A laboratory furnace has two screw-driven lifts, each with its motor above the screw's top bearing. Two of these parts hold each motor's plate up.

- Heights are from the bearing plate's top face, other sizes from the screw's axis.
- The motor plate's underside lies at 72 mm. It must be parallel to the bearing plate, so that the shafts line up.
- Both plates have 4.5 mm holes 32 mm to each side of the axis, 15 mm in front of it and 13 mm behind.
- The smaller bearing plate reaches from 30 mm in front to 21 mm behind. A wall stands 23 mm behind.
- Between the pair stand a bearing housing 44 mm wide and a coupling 36 mm across, whose clamp screws must stay within reach.
- Each pair carries a motor of up to 2.8 kg and a torque of 1.8 N m.
- 120 are needed a year.

The load is small. A torque of 1.8 N m over 64 mm puts 28 N on each cheek, and bends it with 28 × 72 / (10 × 51² / 6) = 0.5 MPa. Alignment and threads decide the shape.

It is a plain block of 6061, 10 × 51 × 72 mm, milled and anodised. Both ends are finished in one pass round the outline, so they come out parallel and the motor stands square to the screw.

The 10 mm thickness leaves 3 mm of metal on each side of an M4 thread. It also puts the inner faces 54 mm apart, 5 mm clear of the bearing housing on each side. The 51 mm depth covers the smaller bearing plate and stays 2 mm off the wall behind.

Each end has two M4 threads, 12 mm deep. The front stays open, so a key reaches the coupling. The block is symmetrical from side to side, so one part serves left and right on both lifts.

The part in OpenSCAD (millimetres):

```openscad
// Motor cheek. x = 0 is its own middle, 32 mm to the side of the screw's axis.
// y = 0 is level with that axis, with the front toward -y; z = 0 is the bearing plate's top face.

$fn = 96;
eps = 0.01;

THREAD = 4;
PITCH = 0.7;
TAP_DEPTH = 12;
WEB_V = 21;
CHEEK_T = 10;
CHEEK_H = 72;
CHEEK_FRONT = -30;
CHEEK_SCREWS = [-15, 13];  // along y

// Blind tapped hole, up from z = 0; the core hole runs three pitches deeper.
module tap(thread, pitch, depth) {
    translate([0, 0, -eps]) {
        cylinder(d = thread - pitch, h = depth + 3 * pitch + eps);
        cylinder(d = thread, h = depth + eps);
    }
}

module holes() {
    for (v = CHEEK_SCREWS)
        translate([0, v, 0])
            tap(THREAD, PITCH, TAP_DEPTH);
}

module cheek() {
    difference() {
        translate([-CHEEK_T / 2, CHEEK_FRONT, 0])
            cube([CHEEK_T, WEB_V - CHEEK_FRONT, CHEEK_H]);
        holes();
        translate([0, 0, CHEEK_H])
            mirror([0, 0, 1])
                holes();
    }
}

cheek();
```
